Design the visible face of a cleaning robot's dust drawer, 200 a year, which closes an opening in a white 3 mm ABS cover and is the only thing a cleaner takes hold of. The opening is 164 mm wide with 10 mm corners and runs from 71 to 250 mm above the floor. The drawer's upright back, 140 mm wide and from 75 to 218 mm up, lies level with the cover's inner face, and has a finger pocket 81 mm wide at its narrowest and 20 mm deep, open from 75 to 165 mm up. Three 6 mm magnets sit against the inner face at (±45, 241) and (-68, 233), measured to the right from the centre line, as seen from outside, and up from the floor. It is wiped with disinfectant daily.

The face should disappear into the cover, so I cut it from the same white 3 mm ABS sheet. Colour and thickness then match, and the outside lies flush. A CNC router cuts the outline and the grip in one clamping, with no special tool to make, and the burrs are scraped off where fingers pull. A laser would melt and brown the white edge, and ABS gives off poisonous fumes under it.

It measures 162 × 177 mm with 9 mm corners, which leaves an even 1 mm gap round the opening. It is bonded flat to the drawer's back and stands 31 mm above it, which gives the magnets a place to be glued.

The grip is a slot of 76 × 26 mm with round ends, centred 140 mm above the floor. That is close to the drawer's half height, so a pull doesn't tip it. The slot spans 127 to 153 mm and stays inside the pocket on every side, so fingers reach in without opening a way to the dust.

The model, in FreeCAD:

```python
"""Hatch, lying flat with its inner face at z = 0. Seen from outside, x runs to the right from the centre line and y up from the floor."""

import FreeCAD as App
import Part
from FreeCAD import Vector

WALL = 3
HATCH_W, HATCH_Z, HATCH_R, HATCH_GAP = 164, (71, 250), 10, 1  # the opening's width, lower and upper edge, and corner radius; the gap all round
PULL_Z, PULL = 140, (76, 26)  # a finger slot at the bin's half height draws it out


def rounded_plate(width, height, radius, y):
    """A plate WALL thick, centred on (0, y), with its upright edges rounded."""
    plate = Part.makeBox(width, height, WALL, Vector(-width / 2, y - height / 2, 0))
    upright = [e for e in plate.Edges if abs(e.Vertexes[0].Z - e.Vertexes[-1].Z) > WALL / 2]
    return plate.makeFillet(radius, upright)


hatch = rounded_plate(HATCH_W - 2 * HATCH_GAP, HATCH_Z[1] - HATCH_Z[0] - 2 * HATCH_GAP, HATCH_R - HATCH_GAP, sum(HATCH_Z) / 2)

length, width = PULL
reach = (length - width) / 2  # from the slot's middle to the centres of its round ends
slot = Part.makeBox(2 * reach, width, WALL, Vector(-reach, PULL_Z - width / 2, 0))
ends = [Part.makeCylinder(width / 2, WALL, Vector(x, PULL_Z, 0)) for x in (-reach, reach)]
slot = slot.multiFuse(ends).removeSplitter()

result = hatch.cut(slot).removeSplitter()
Part.show(result)
```
